Background: this wall closes the front of a screening kiosk's head. It carries the cameras and lamps inside and a 3 mm face panel, taped on, outside. 1,000 a year, indoors.

Datum: the middle of the head's underside; x to the right as seen from behind, y up.

- Head rim, 1.52 mm steel. Outside corners: (±116, 0) radius 22 mm; (±160, 179) and (±80, 272) radius 11.5 mm. Notches 20.4 mm wide at x = ±40, in floor and roof, locate the wall.
- Two lenses look out at (±11, 220) through an opening of 48 × 23 mm in the face. The wall must not narrow their view.
- Lamp boards with M3 holes 50 mm apart across, centred at (±75, 168), stand 10.5 mm behind the wall. They shine through oval inlays, 39.6 × 49.6 mm, which are stuck to the wall round their edges.
- An antenna, 24 × 7 mm, on the face's back at (−62, 85) needs 24 mm free of steel.
- The camera unit, 0.2 kg, takes M4 at (±28, 160) and (±28, 184). A cable clip takes M4 at (12, 84).
- The outside must stay flat for the tape.

Flatness outside and many fixings inside lead to clinch parts: M4 studs and M3 standoffs pressed in flush from the front. The wall itself is 1.52 mm DC01, like the rim it is welded to, and laser-cut with all its windows.

Four tongues, 20 mm wide, seat it in the rim's notches; elsewhere it keeps 0.2 mm clear for the weld.

The lens window is a slot of 52 × 27 mm, 2 mm larger all round than the face's opening, so the steel stays hidden. The lamp windows do the opposite. At 32 × 42 mm they are 3.8 mm smaller than the inlays on each side, which leaves a rim to stick them to. Since the windows are slots and the inlays ellipses, this rim narrows to 2.7 mm between the axes. The antenna's window is 80 × 56 mm: 28 mm of free space at the antenna's ends and 24.5 mm above and below.

Holes of 4.2 mm for the standoffs lie at x = ±50 and ±100, y = 168. Five 4 mm holes take the studs.

The model, in CadQuery:

```python
"""Head front."""

import cadquery as cq

SHEET = 1.52  # 16 gauge steel
CORNER_R = 10 + SHEET  # outside radius of the shells' corners
WELD_GAP = 0.2  # between pieces that are set into each other and welded
TENON_W = 20
HEAD_TENON_X = 40
STANDOFF_D = 4.2
STUD_D = 4
HEAD_H = 272
HEAD_CORNERS = [(116, 0, 22), (160, 179, CORNER_R), (80, HEAD_H, CORNER_R)]
EYE_X = 75
EYE_Y = 168
EYE_WINDOW = (32, 42)
LENS_Y = 220
LENS_OPENING = (52, 27)
EYE_HOLE_X = 25
ANTENNA_AT = (-62, 85)
ANTENNA_WINDOW = (80, 56)
HEAD_CLIP = (12, 84)
BRACKET_STUDS = [(x, y) for x in (-28, 28) for y in (-60, -36)]  # for the camera unit, from the middle between the lenses


def four(pitches, centre=(0, 0)):
    """The corners of a rectangular hole pattern."""
    return [(centre[0] + i * pitches[0] / 2, centre[1] + j * pitches[1] / 2) for i in (-1, 1) for j in (-1, 1)]


def pair(x, y=0):
    return [(-x, y), (x, y)]


def figure(corners, inset=0):
    """A symmetric plate with rounded corners."""
    outline = [(x, y) for x, y, r in corners] + [(-x, y) for x, y, r in corners[::-1]]
    return (
        cq.Workplane("XY")
        .polyline(outline)
        .close()
        .offset2D(-inset)
        .extrude(-SHEET)
        .edges("|Z")
        .edges("not <Y")
        .fillet(CORNER_R - inset)
        .edges("|Z")
        .edges("<Y")
        .fillet(corners[0][2] - inset)
    )


def tenons(x, height):
    """Two tongues into a shell's floor and two into its roof."""
    return (
        cq.Workplane("XY")
        .pushPoints(four((2 * x, height - 2 * SHEET), (0, height / 2)))
        .rect(TENON_W, 2 * SHEET)
        .extrude(-SHEET)
    )


def face_windows():
    """The openings behind the face, for the lenses, the eyes' lamps and the antenna."""
    lenses = cq.Workplane("XY").center(0, LENS_Y).slot2D(*LENS_OPENING).extrude(-SHEET)
    eyes = (
        cq.Workplane("XY")
        .pushPoints(pair(EYE_X, EYE_Y))
        .slot2D(EYE_WINDOW[1], EYE_WINDOW[0], 90)
        .extrude(-SHEET)
    )
    antenna = (
        cq.Workplane("XY")
        .center(*ANTENNA_AT)
        .rect(*ANTENNA_WINDOW)
        .extrude(-SHEET)
        .edges("|Z")
        .fillet(6)
    )
    return lenses.union(eyes).union(antenna)


HEAD_STANDOFFS = [(x + dx, EYE_Y) for x in (-EYE_X, EYE_X) for dx in (-EYE_HOLE_X, EYE_HOLE_X)]
HEAD_STUDS = [(x, LENS_Y + y) for x, y in BRACKET_STUDS] + [HEAD_CLIP]

front = (
    figure(HEAD_CORNERS, SHEET + WELD_GAP)
    .union(tenons(HEAD_TENON_X, HEAD_H))
    .cut(face_windows())
    .faces(">Z")
    .workplane(origin=(0, 0, 0))
    .pushPoints(HEAD_STANDOFFS)
    .hole(STANDOFF_D)
    .faces(">Z")
    .workplane(origin=(0, 0, 0))
    .pushPoints(HEAD_STUDS)
    .hole(STUD_D)
)

result = front
```
